- Holds the two flanks of an inflated cloth hull together where a hollow pod pulls on each side.
- Datum: the hull's axis. Both flanks are cloth, on a cylinder of 800 mm inside radius.
- On each flank a field is free for fixing, 130 to 190 mm above the axis and 30 mm wide along the hull. A like field as far below the axis takes a second tie, the same part turned half round the axis.
- Air in the pods pulls the flanks apart with up to 240 N. Two ties share it, so count on 120 N each, even if the hull's own cloth carries nothing.
- It has to fold up with the skin and must not chafe it.
- 20 a year, for indoor use.

The load is pure tension and the part must fold, so it is a strip of woven webbing, 25 × 1.5 mm. At 120 N it sees 120 / 37.5 = 3.2 MPa. The width is chosen for stitching more than for strength.

The strip is laser-cut flat and folded once at each end. Its straight run is 1,570 mm long and lies about 136 mm above the axis, so it comes taut just as the hull reaches its round shape.

Each end turns up into a tab 42 mm long that lies flat on the flank, inside the free field. The fold turns 101.5° because the wall leans there.

The pull is nearly square to the wall, so the stitches next to the fold take it first. That seam should be proved with a pull test.

The part in CadQuery (millimetres):

```python
"""Cross tie."""

from math import cos, radians, sin
import cadquery as cq

WEBBING = 1.5
HULL_R = 800
STRAP_W = 25
CROSS_TIE_ANGLES = (10, 13)
WEBBING_FOLD = 1.5


def polar(r, angle):
    return cq.Vector(r * cos(radians(angle)), r * sin(radians(angle)))


low, high = CROSS_TIE_ANGLES
heading = 270 - (low + high) / 2
inward = polar(1, heading + 90)

# The tab is a chord of the hull, folded at its lower end
start = polar(HULL_R, 180 - high)
foot = polar(HULL_R, 180 - low)
top = start + inward * WEBBING
inner_foot = foot + inward * WEBBING
fold = foot + inward * (WEBBING_FOLD + WEBBING)

width = STRAP_W

result = (
    cq.Workplane("YZ")
    .moveTo(0, fold.y - WEBBING_FOLD - WEBBING)
    .lineTo(fold.x, fold.y - WEBBING_FOLD - WEBBING)
    .tangentArcPoint((foot.x, foot.y), relative=False)
    .lineTo(start.x, start.y)
    .lineTo(top.x, top.y)
    .lineTo(inner_foot.x, inner_foot.y)
    .tangentArcPoint((fold.x, fold.y - WEBBING_FOLD), relative=False)
    .lineTo(0, fold.y - WEBBING_FOLD)
    .close()
    .extrude(width / 2, both=True)
    .mirror("XZ", union=True)
)
```
